- Guides the carriage of a pen plotter from front to back, over 300 mm of travel.
- Two 2 mm upright plates hold it, with inner faces 426 mm apart. Each has two holes for M5 screws, side by side, 20 mm apart at the rail's mid-height; the screws are 12 mm long.
- Four wheels with 90° V rims, 15.2 mm across with a 6 mm flat crown, run along its two long edges. Their upright axes stand 51.9 mm apart across the rail.
- Carriage plates pass above and below, with their inner faces 24 mm apart.
- A 6 mm wide belt must lie along the outer edge, behind the wheels, and be clamped near both ends.
- Load: a 1.4 kg carriage, with 1.5 N m of twist from its overhanging arm.
- Indoor use; 1,500 a year.

Wheel tracks, a belt channel and end threads all come with one stock section, a 20 x 40 V-slot extrusion in 6063-T6. Laid flat, its side slots have the 90° lips that the wheels need, and the outer one is deep enough for the belt to run between wheel and slot floor. The same slot takes nuts for clamping the belt.

The 40 mm width sets the wheel load: 1.5 N m over 40 mm is 38 N, shared by two wheels. At 20 mm high it leaves 2 mm to each carriage plate.

Between its ends the carriage's 14 N bends it about 0.03 mm, taking the second moment as 12,200 mm⁴ and the ends as free to turn.

Work on the bar is small. It is sawn to 426 mm, and its two cores are tapped M5 at both ends, 14 mm deep, where the screws reach 10. Black anodising gives the wheels a hard track.

The model, in build123d:

```python
"""Rail."""

from build123d import *

M5 = 5
BASE_Y0 = -36
BASE_Y1 = 394
CELL, PROFILE_R, CORE_D = 20, 1.5, 4.2
SLOT_W, SLOT_VEE, SLOT_LIP, SLOT_ROOM, SLOT_WALL, SLOT_DEEP = 6.2, 1.5, 1.8, 11, 3.4, 5.9
SLOT_FLOOR = SLOT_ROOM - 2 * (SLOT_DEEP - SLOT_WALL)
RAIL_VOID_W, RAIL_VOID_NECK, RAIL_VOID_H = 11.8, 5.6, 16.4
RAIL_TAP_DEEP = 14
END_T = 2
RAIL_L = BASE_Y1 - BASE_Y0 - 2 * END_T


def profile_section(cells):
    """V-slot section, one or two cells wide."""
    face, mouth, room, floor = CELL / 2, SLOT_W / 2, SLOT_ROOM / 2, SLOT_FLOOR / 2
    side = [(face + 1, mouth + SLOT_VEE), (face, mouth + SLOT_VEE), (face - SLOT_VEE, mouth), (face - SLOT_LIP, mouth),
            (face - SLOT_LIP, room), (face - SLOT_WALL, room), (face - SLOT_DEEP, floor)]
    centres = [(k - (cells - 1) / 2) * CELL for k in range(cells)]
    slots = [(x, a) for x in centres for a in (90, 270)] + [(centres[0], 180), (centres[-1], 0)]
    with BuildSketch() as s:
        RectangleRounded(cells * CELL, CELL, PROFILE_R)
        with Locations(*[Location((x, 0), a) for x, a in slots]):
            Polygon(*side, *[(u, -v) for u, v in side[::-1]], align=None, mode=Mode.SUBTRACT)
        with Locations(*[(x, 0) for x in centres]):
            Circle(CORE_D / 2, mode=Mode.SUBTRACT)
        if cells == 2:
            w, n, h = RAIL_VOID_W / 2, RAIL_VOID_NECK / 2, RAIL_VOID_H / 2
            right = [(n, -h), (n, -floor - w + n), (w, -floor), (w, floor), (n, floor + w - n), (n, h)]
            Polygon(*right, *[(-u, v) for u, v in right[::-1]], align=None, mode=Mode.SUBTRACT)
    return s.sketch


with BuildPart() as p:
    with BuildSketch(Plane.XZ):
        add(profile_section(2))
    extrude(amount=-RAIL_L)
    for end in (Plane.XZ, Plane((0, RAIL_L, 0), x_dir=(1, 0, 0), z_dir=(0, 1, 0))):
        with Locations(end), GridLocations(CELL, 0, 2, 1):
            Hole(M5 / 2, RAIL_TAP_DEEP)

result = p.part
```
